On each side of a drone, one leg strut meets one skid. This part joins them.

- Datum: where the two axes cross, at a right angle; z runs up the strut.
- Strut: tube 18 mm outside, 15 mm bore. Its end is at z = 12, with a hole for a 3 mm pin at z = 25.
- Skid: tube 16 mm outside, running through, with a hole for a 3 mm pin at its middle.
- Both pin holes run across the skid.
- The skid's axis is 24 mm above the ground and sinks 13 mm on landing. The joint should not touch down.
- A hard landing pushes up with 520 N. With the nose low it also bends the joint fore and aft with about 50 N m.
- Grass, mud, rain.
- Yearly need: 120.

The 50 N m decides the shape: without webs, the column round the strut would see about 42 MPa at its foot, close to what PA12 bears. At 120 a year I print it in black PA12, which allows deep sockets and webs in one piece.

The strut goes 45 mm deep into a column 25.5 mm across. Bearing pressure at the ends of that grip is 6 × 50,000 / (18 × 45²) = 8 MPa. The skid is held over 80 mm, where the same moment gives 3 MPa. Webs 10 mm thick run fore and aft from the sleeve and meet the column at about z = 38, in the plane of the bending.

The upward push goes through the strut's end into the socket's floor: 520 N on 78 mm² is 6.7 MPa.

The skid's sleeve is 20.6 mm across, so it hangs 10.3 mm below the axis and stays off the ground when the skid has sunk to 11 mm. Bores have 0.4 mm of play for adhesive, and the pins back it up.

CAD program (CadQuery, mm):

```python
"""Skid tee. Its webs carry the moment of a landing on the front or the rear feet alone."""

import cadquery as cq

PLASTIC_PLAY = 0.4
PIN_D = 3
LEAD_IN = 0.5
SKID_D = 16
STRUT_D = 18
STRUT_START = 12
STRUT_HOLE_IN = 13
TEE_L, TEE_H, TEE_SKID_D, TEE_STRUT_D, TEE_WEB_T, TEE_WEB_H = 80, 57, 20.6, 25.5, 10, 42


def turned(*corners):
    """A round piece, from the (diameter, z) corners of its half section."""
    section = cq.Workplane("XZ").polyline([(d / 2, z) for d, z in corners]).close()
    return section.revolve(360, (0, 0, 0), (0, 1, 0))


tee = cq.Workplane("XZ").circle(TEE_SKID_D / 2).extrude(TEE_L / 2, both=True)
tee = tee.union(
    turned((0, 0), (STRUT_D, 0), (TEE_STRUT_D, STRUT_START), (TEE_STRUT_D, TEE_H - 1), (TEE_STRUT_D - 2, TEE_H), (0, TEE_H))
)

side = [(TEE_L / 2 - 2, 0), (TEE_L / 2 - 2, TEE_SKID_D / 2 + 1), (STRUT_D / 2, TEE_WEB_H)]
webs = (
    cq.Workplane("YZ")
    .polyline(side + [(-y, z) for y, z in side[::-1]])
    .close()
    .extrude(TEE_WEB_T / 2, both=True)
)
tee = tee.union(webs)

bore = STRUT_D + PLASTIC_PLAY
tee = tee.cut(
    turned((0, STRUT_START), (bore, STRUT_START), (bore, TEE_H - LEAD_IN), (bore + 2 * LEAD_IN, TEE_H), (0, TEE_H))
)
tee = tee.cut(cq.Workplane("XZ").circle((SKID_D + PLASTIC_PLAY) / 2).extrude(TEE_L / 2, both=True))
tee = tee.faces("<Y or >Y").edges("%CIRCLE").chamfer(LEAD_IN)

pins = (
    cq.Workplane("YZ")
    .pushPoints([(0, 0), (0, STRUT_START + STRUT_HOLE_IN)])
    .circle((PIN_D + PLASTIC_PLAY) / 2)
    .extrude(TEE_L / 2, both=True)
)
result = tee.cut(pins)
```
